Inside a toy rover's two-shell controller, one part must separate and hold gearboxes, battery and main board. The datum is the middle of the shells' seam, y to the rear. The room is 37.4 by 125.4 mm, with its roof at 14.7 mm; pin sockets and corner posts fill its front up to y = -56.6. Two gearboxes lie side by side below, tops at -1.8 mm, from y = -21.6 to 61.9, and must not lift; 1 mm motor leads pass over them and come up near y = 5. The battery, 34 by 50 by 12.4 mm, is centred at y = -23.5; a foam pad under the roof holds it down, and its leads leave its rear at z = 10.5 for a socket on the board at (0, 14). The board, 36 by 55 by 1.6 mm, is centred at y = 34.9, underside at 1.4 mm; plugs are pushed into it from above at x = ±10.5, y = 12.4. It has 2.2 mm holes at (±14.6, 26.5), round which hollow posts in the lid hold it down. The switch's pins, round (-9.8, 60), and the charging socket's legs, round (5.7, 58.8) and (14.3, 58.8), stick out under it. The shells' screws pass at (±6, -52.5) and (0, 57). Close the lid's rear notches up to the board's top: 6 and 9.8 wide, at x = -9.8 and 10. 30,000 a year.

One moulded ABS plate does all three jobs, and nothing but the shells' own screws is needed to hold it. It is 37.2 by 118.6 mm and 1.2 thick. It lies in the seam with 0.1 mm to each side wall, so it also centres the lid.

Underneath, three rails 1.5 mm high reach down to the gearboxes and keep them from lifting. The motor leads run between the rails and rise through two slots of 11 by 5 mm, big enough for their plugs.

On top, a tray with walls 1.2 mm thick at the foot and, by their draft, 0.94 mm at the rim gives the battery 0.3 mm all round. Its rear wall is notched for the leads.

The board rests on five low bosses. Two stand right under the motor sockets, where plugs are pushed down, and two carry pegs that locate the board. Tongues at the rear edge close the lid's openings for switch and charging socket up to the board's top.

Everything draws up or down, so no slides are needed.

The part in CadQuery (millimetres):

```python
"""Controller deck. It lies in the seam and centres the lid, holds the gearboxes down, and carries the battery's tray and the board"""

import math
import cadquery as cq

PITCH = 8
END_PLAY = 0.1
DRAFT, INSIDE_R = 0.6, 0.5
SHUT_OFF = 3  # the lean of a window's edges where the mould's halves shut on each other
COVE, ROOM_R, ROOT_R = 0.6, 0.9, 0.3  # inside a shell: between wall and floor, between two walls, and at the root of a rib or boss
TYRE_D = 56
GEAR_MODULE = 1
IDLER_TEETH = 24
DRIVE_TEETH = 8
AXLE_Z = TYRE_D / 2
OUTPUT_Z = AXLE_Z + GEAR_MODULE * (IDLER_TEETH + DRIVE_TEETH) / 2
CASE_H = 20.4
CLEARANCE = 2.2
BOSS = 4.4
SOCKET_IN = 3.4
BOX_AT = cq.Vector(0, 12, 56)
BOX_W = 39.8
BOX_L = 127.8
BOX_WALL = 1.2
RIB = 1.4
BULKHEAD_Y = -52.5
BOX_SCREWS = [(-6, BULKHEAD_Y), (6, BULKHEAD_Y), (0, 57)]
DECK_LOW, DECK_TOP, DECK_FRONT, DECK_RAIL_YS = -0.3, 0.9, -56, (-21, 46, 61)  # the rails' start, the middle one's end, the others' end
LEAD_SLOT, PIN_SLOT, LEG_SLOT = (11, 5), (11, 3.6), (2, 6)  # in the deck, for a motor's plug, the switch's pins and the receptacle's legs
BOARD_W = 36
BOARD_L = 55
BOARD_T = 1.6
BOARD_AT = cq.Vector(0, 34.9, 1.4)
BOARD_TOP, BOARD_REAR = BOARD_AT.z + BOARD_T, BOARD_AT.y + BOARD_L / 2
PORT_YS, SWITCH_AT, CHARGE_X, CHARGE_LEGS, CHARGE_LEGS_Y = (20, 33), (-9.8, BOARD_REAR - 2.4), 10, 8.6, 58.8
NOTCHES = [(SWITCH_AT[0], 6, 7.2), (CHARGE_X, 9.8, 6.4)]  # x, width at the seam, height: for the switch's knob, and round a USB Type-C receptacle
PORT_X = BOARD_W / 2 - SOCKET_IN
BOARD_PEGS, BOARD_PEG, BOARD_PEG_H = [(s * PORT_X, sum(PORT_YS) / 2) for s in (-1, 1)], 2, 1.5
MOTOR_SOCKET_X = 10.5
MOTOR_SOCKET_Y = 12.4
BOARD_SOCKETS = {"infrared": (PORT_X, PORT_YS[0]), "camera": (PORT_X, PORT_YS[1]), "sound": (-PORT_X, PORT_YS[0]), "spare": (-PORT_X, PORT_YS[1]),
                 "left motor": (MOTOR_SOCKET_X, MOTOR_SOCKET_Y), "right motor": (-MOTOR_SOCKET_X, MOTOR_SOCKET_Y), "battery": (0, 14)}
BATTERY_W, BATTERY_L, BATTERY_T, BATTERY_Y, BATTERY_PLAY, BATTERY_LEAD_Z = 34, 50, 12.4, -23.5, 0.3, 10.5
TRAY_W = BATTERY_W + 2 * (BATTERY_PLAY + BOX_WALL)
TRAY_L = BATTERY_L + 2 * (BATTERY_PLAY + BOX_WALL)
TRAY_NOTCH = 6
RIBBON = 1


def lean(height, angle=DRAFT):
    """How far a drafted wall leans over that height."""
    return height * math.tan(math.radians(angle))


def drafted(width, length, height, radius=0.0, angle=DRAFT):
    """A block that rises from the origin and narrows (or, with a negative angle, widens) by the draft."""
    outline = cq.Sketch().rect(width, length)
    if radius:
        outline = outline.vertices().fillet(radius)
    return cq.Workplane("XY").placeSketch(outline).extrude(height, taper=angle)


def tapered(d, root, tip):
    """A round boss or core pin along z, d across at its tip and thicker toward its root."""
    points = [(0, root), (d / 2 + lean(abs(tip - root)), root), (d / 2, tip), (0, tip)]
    return cq.Workplane("XZ").polyline(points).close().revolve(360, (0, 0, 0), (0, 1, 0))


def flipped(block):
    """The block, hanging down from the origin instead of rising from it."""
    return block.rotate((0, 0, 0), (1, 0, 0), 180)


def fillet_at(body, points, radius):
    """Rounds the edges whose middles are nearest to the points."""
    edges = [body.edges(cq.selectors.NearestToPointSelector(point)).val() for point in points]
    return body.newObject(edges).fillet(radius)


half, rear, tray_rear = BOX_W / 2 - BOX_WALL - END_PLAY, BOX_L / 2 - BOX_WALL - END_PLAY, BATTERY_Y + TRAY_L / 2
start, middle_end, end = DECK_RAIL_YS
rail_h = DECK_LOW - (OUTPUT_Z + CASE_H / 2 - BOX_AT.z)
tray_x, tray_y = (size / 2 - BOX_WALL + lean(BATTERY_T) for size in (TRAY_W, TRAY_L))

deck = (
    cq.Workplane("XY", origin=(0, (DECK_FRONT + rear) / 2, DECK_LOW))
    .box(2 * half, rear - DECK_FRONT, DECK_TOP - DECK_LOW, centered=(True, True, False))
    .edges("|Z")
    .fillet(ROOM_R)
)
for size, places in (
    (LEAD_SLOT, [(s * MOTOR_SOCKET_X, tray_rear + LEAD_SLOT[1] / 2) for s in (-1, 1)]),
    (PIN_SLOT, [SWITCH_AT]),
    (LEG_SLOT, [(CHARGE_X + s * CHARGE_LEGS / 2, CHARGE_LEGS_Y) for s in (-1, 1)]),
):
    deck = deck.cut(
        cq.Workplane("XY", origin=(0, 0, DECK_LOW))
        .pushPoints(places)
        .rect(*size)
        .extrude(DECK_TOP - DECK_LOW)
        .edges("|Z")
        .fillet(INSIDE_R)
    )

for x, stop in ((RIB / 2 - half, end), (0, middle_end), (half - RIB / 2, end)):  # the motors' leads run between these rails
    deck = deck.union(flipped(drafted(RIB, stop - start, rail_h)).translate((x, (start + stop) / 2, DECK_LOW)))

deck = deck.union(drafted(TRAY_W, TRAY_L, BATTERY_T).translate((0, BATTERY_Y, DECK_TOP)))
corners = [(s * TRAY_W / 2, tray_rear, DECK_TOP + BATTERY_T / 2) for s in (-1, 1)]
deck = fillet_at(deck, corners, ROOM_R + BOX_WALL)  # to clear the lid's round corners
roots = [(x, (start + end) / 2, DECK_LOW) for x in (RIB - half, half - RIB)]
roots += [(x, (start + middle_end) / 2, DECK_LOW) for x in (-RIB / 2, RIB / 2)]
roots += [(0, BATTERY_Y - TRAY_L / 2, DECK_TOP)]
deck = fillet_at(deck, roots, ROOT_R)

# the battery's room, all its corners round, and the notch for its lead
room = drafted(2 * tray_x, 2 * tray_y, BATTERY_T, ROOM_R).faces(">Z").edges().fillet(COVE)
deck = deck.cut(flipped(room).translate((0, BATTERY_Y, DECK_TOP + BATTERY_T)))
deck = deck.cut(drafted(TRAY_NOTCH, 4 * BOX_WALL, PITCH, angle=-DRAFT).translate((0, tray_rear, BATTERY_LEAD_Z - RIBBON)))

for x, y in [*BOARD_PEGS, BOX_SCREWS[2], *[BOARD_SOCKETS[f"{side} motor"] for side in ("left", "right")]]:  # the board lies on these
    deck = deck.union(tapered(BOSS, DECK_TOP, BOARD_AT.z).translate((x, y, 0)))
for x, y in BOARD_PEGS:
    deck = deck.union(tapered(BOARD_PEG, BOARD_AT.z, BOARD_TOP + BOARD_PEG_H).translate((x, y, 0)))

for x, width, _ in NOTCHES:  # tongues that close the lid's notches up to the board
    tongue = drafted(width - 2 * END_PLAY, RIB, BOARD_TOP - END_PLAY, angle=SHUT_OFF)
    deck = deck.union(tongue.translate((x, BOX_L / 2 - RIB / 2, 0)))

deck = deck.cut(cq.Workplane("XY").pushPoints(BOX_SCREWS).circle(CLEARANCE / 2).extrude(PITCH / 2, both=True))

result = deck
```
